- Joins a plate-carrying deck to four guide blocks and to the nut of its lead screw.
- Datum: centre of the four blocks, on their top faces; x along travel, y rearward, z up, in mm.
- Blocks at (±30, ±36), each with M3 threads at ±5 in x and ±7.5 in y.
- Deck: its pocket spans x ±57.2, is open at the deck's front and rear edges (y ±53), and seats at z 4. M3 studs come through it at (−43, ±47), (49, ±47), (−7.5, ±22), (13.5, ±22).
- Nut: M12 × 1 nose, 10 long, axis along x at y −63, z −4.5, flange face at x 10.
- Room for the nut's holder: between the cover at y −72.5 and the saddle edge at y −53, below the cover's top at z 5.5. The bend between the cover's front and top has an inside radius of 3.
- Load: 1 kg of labware, 110 N at the nut.
- Light salt splashes. 60 a year.

Only 4 mm lies between the blocks and the deck's seat, so the carriage is a 4 mm plate, 114 mm long, that lies in the deck's pocket. I mill it from 6061 and anodise it.

Sixteen countersunk screws hold it to the blocks. They sit 1 mm below the surface, so the deck lies flat. Eight M3 threads through the full 4 mm take the studs, which clamp deck and carriage into one stiffer piece.

The nut runs in front of the saddle and lower than the plate. A lug 20 mm long and 17 mm deep therefore hangs from the front edge, with 1 mm to the cover's front, 0.5 mm to its bend at the lug's upper edge, and 1.5 mm to the saddle. Its neck is 20 by 4 mm. At 110 N, 11.5 mm from the plate's edge, it bends with 1.3 N m: about 5 MPa. The nut also pulls 6.5 mm below the plate's middle, which twists the neck with about 8 MPa.

The part in FreeCAD (millimetres):

```python
"""X carriage. The brief's datum lies at (82, -104, 88) here; the axes point the same way."""

import FreeCAD as App
import Part
from FreeCAD import Vector

RIGHT = Vector(1, 0, 0)
SIDES = (-1, 1)
SADDLE_Z = (72, 78)
X_RAIL_Y = (-140, -68)
X_BLOCK_X = (52, 112)
X_SCREW_Y, X_SCREW_Z = -167, 83.5
X_CARRIAGE_X, X_CARRIAGE_Z, X_LUG_X = (25, 139), (88, 92), (72, 92)
DECK_Y = (-157, -51)
NEST_X, NEST_Y = (6, 164), -104  # crystal plate and screen block
STUD_REACH = (68.5, 47)
STUD_PAIR = (33, 22)


def about(middle, half):
    return middle - half, middle + half


def slab(x, y, z):
    """A block between limits."""
    return Part.makeBox(x[1] - x[0], y[1] - y[0], z[1] - z[0], Vector(x[0], y[0], z[0]))


def cleared(place, d, hole, length, counterbore=0):
    """Clearance hole, countersunk by so much above the bearing face."""
    r = hole / 2
    neck = r - 1.12 * d
    shank = Part.makeCylinder(r, length + neck, place - Vector(0, 0, length))
    sink = Part.makeCone(r, 1.12 * d + counterbore, counterbore - neck, place + Vector(0, 0, neck))
    return shank.fuse(sink)


MGN9_TOP, MGN9_HOLES = 10, (10, 15)
NUT_THREAD = (12, 1)
STUDS = [(x + u * dx, NEST_Y + v * dy) for x in NEST_X for u in SIDES for v in SIDES
         for dx, dy in ((STUD_PAIR[0], STUD_REACH[1]), (STUD_REACH[0], STUD_PAIR[1]))]
CLAMPING_STUDS = [(x, y) for x, y in STUDS if X_CARRIAGE_X[0] < x < X_CARRIAGE_X[1]]
X_BLOCK_SCREWS = [Vector(x + u * MGN9_HOLES[0] / 2, y + v * MGN9_HOLES[1] / 2, SADDLE_Z[1] + MGN9_TOP + 3)
                  for y in X_RAIL_Y for x in X_BLOCK_X for u in SIDES for v in SIDES]

(left, right), front, rear, lug_y = X_CARRIAGE_X, DECK_Y[0] + 1.5, DECK_Y[1], about(X_SCREW_Y, 8.5)
bottom, top = X_CARRIAGE_Z

outline = [(left, front), (X_LUG_X[0], front), (X_LUG_X[0], lug_y[0]), (X_LUG_X[1], lug_y[0]),
           (X_LUG_X[1], front), (right, front), (right, rear), (left, rear), (left, front)]
plate = Part.Face(Part.makePolygon([Vector(x, y, bottom) for x, y in outline])).extrude(Vector(0, 0, top - bottom))
corners = [Vector(x, front, (bottom + top) / 2) for x in X_LUG_X]
plate = plate.makeFillet(2.1, [e for e in plate.Edges
                               if any(e.CenterOfMass.distanceToPoint(c) < 0.001 for c in corners)])

lug = slab(X_LUG_X, lug_y, (X_SCREW_Z - 8.5, bottom))
carriage = plate.fuse(lug).removeSplitter()

holes = [Part.makeCylinder(NUT_THREAD[0] / 2, X_LUG_X[1] - X_LUG_X[0], Vector(X_LUG_X[0], X_SCREW_Y, X_SCREW_Z), RIGHT)]
holes += [cleared(place, 3, 3.4, 6, 1) for place in X_BLOCK_SCREWS]
holes += [Part.makeCylinder(3 / 2, 4, Vector(x, y, top - 4)) for x, y in CLAMPING_STUDS]
carriage = carriage.cut(holes).removeSplitter()

result = carriage
Part.show(result)
```
